Goods for hotel guests lie in a robot's upper container, behind a door that slides round the body's vertical axis. It runs in two grooves, 3.6 mm wide on a radius of 172.5 mm, whose floors lie 666 and 882 mm above the ground and which reach 149° to each side of the opening's middle. It must cover a shell opening 254 mm wide from 694 to 856 mm, and clear a container mouth 226 mm wide when it has turned 96°; spilt drink must not run into the lower groove, open or shut. Soft lips on the shell and round the container's mouth press on its outside and inside along the sill, about 692 mm up. A toothed segment on its inside, 872 mm up, drives it with up to 4.8 N m through M3 screws. 300 are needed yearly.

Shut, the door must overlap the opening; open, it must be out of the mouth. An arc of 106° does both: it reaches 139 mm to each side against the opening's 127, and after 96° its edge stands at 43°, while the mouth ends at about 41°.

I rout it from 3 mm ABS, as a laser would give off toxic fumes and leave a molten bead on the edges, and bend it warm to an inside radius of 171 mm. In the 3.6 mm grooves that leaves 0.3 mm on each face. It is 215 mm high, stands on the lower groove's floor and has 1 mm of play above for the cut's tolerance and warm days.

With the door open, the lower groove would lie bare. So a low apron, 27 mm high, trails the door by another 96° and ends 1 mm below the sill, so that both lips still bear on it and keep drink out of the groove. It is part of the same sheet.

Three countersunk M3 holes, at the middle and 45° to each side, take the toothed segment with flush heads, so nothing catches on the shell.

The model, in FreeCAD:

```python
"""Rear door, drawn upside down: z = 0 is the underside of the deck above it, 885 mm above the ground, and z runs down. The middle of the shut door is at -y."""

import math
import FreeCAD as App
import Part
from FreeCAD import Vector

OPENING_W = 254
REAR_OPENING = (OPENING_W, 694, 856)  # opening: width, lower and upper edge
PLATE_T = 4
MID_DECK_Z = 659
TOP_DECK_Z = 885
MID_DECK_TOP = MID_DECK_Z + PLATE_T
CLEAR = {3: 3.4, 4: 4.5, 5: 5.5, 6: 6.6}
CSK = 2.24  # countersunk head, in diameters


def polar(r, angle):
    return r * math.sin(math.radians(angle)), -r * math.cos(math.radians(angle))


SILL_STEP = 1
DOOR_R = 171
DOOR_T = 3
DOOR_HALF = 53
DOOR_SWING = 96
DOOR_END_PLAY = 1  # over the door: the cut's tolerance, and its growth at 40 C
RAIL_T = 8
GROOVE_DEPTH = 5
FRONT_DOOR_FOOT = RAIL_T - GROOVE_DEPTH  # from the deck that carries the door's drive
REAR_DOOR_FOOT = FRONT_DOOR_FOOT + DOOR_END_PLAY
REAR_DOOR_H = TOP_DECK_Z - MID_DECK_TOP - FRONT_DOOR_FOOT - REAR_DOOR_FOOT
REAR_APRON_H = REAR_OPENING[1] - SILL_STEP - MID_DECK_TOP - FRONT_DOOR_FOOT
REAR_APRON = (REAR_DOOR_FOOT + REAR_DOOR_H - REAR_APRON_H, REAR_APRON_H)
SECTOR_Z, SECTOR_T, SECTOR_SCREWS = 9, 8, (-45, 0, 45)


def radial(r, angle, z):
    """A place on a round wall, its z pointing outward and its y up."""
    turn = App.Placement(Vector(0, 0, 0), App.Rotation(Vector(0, 0, 1), angle))
    return turn * App.Placement(Vector(0, -r, z), App.Rotation(Vector(1, 0, 0), 90))


def countersunk(d, depth, places):
    """Cutters for countersunk holes that run along -z of each place."""
    head_h = (CSK - 1) * d / 2 + 0.5
    hole = Part.makeCylinder(CLEAR[d] / 2, depth, Vector(0, 0, -depth))
    head = Part.makeCone(d / 2, CSK * d / 2 + 0.5, head_h, Vector(0, 0, 0.5 - head_h))
    cutter = hole.fuse(head)
    cutter.rotate(Vector(0, 0, 0), Vector(0, 0, 1), 90)  # seam towards y, along the wall's axis
    return [cutter.transformed(p.toMatrix()) for p in places]


def ring_sector(r0, r1, start, end, z, h):
    """A piece of a ring, between two angles from -y."""
    centre, axis = Vector(0, 0, z), Vector(0, 0, 1)
    inner, outer = [Part.makeCircle(r, centre, axis, 270 + start, 270 + end) for r in (r0, r1)]
    first, last = [Part.makeLine(Vector(*polar(r0, a), z), Vector(*polar(r1, a), z)) for a in (start, end)]
    return Part.Face(Part.Wire([outer, last, inner, first])).extrude(Vector(0, 0, h))


DOOR_SCREWS = [radial(DOOR_R + DOOR_T, a, SECTOR_Z + SECTOR_T / 2) for a in SECTOR_SCREWS]
foot = REAR_DOOR_FOOT
height = REAR_DOOR_H
apron = REAR_APRON

# the full sweep of door and apron, less the space beside the door, below the apron
apron_end = -DOOR_HALF - DOOR_SWING
part = ring_sector(DOOR_R, DOOR_R + DOOR_T, apron_end, DOOR_HALF, foot, height)
part = part.cut(ring_sector(DOOR_R - 5, DOOR_R + DOOR_T + 5, apron_end - 5, -DOOR_HALF, foot - 1, apron[0] - foot + 1))
for cutter in countersunk(3, DOOR_T + 1, DOOR_SCREWS):
    part = part.cut(cutter)

result = part
Part.show(result)
```
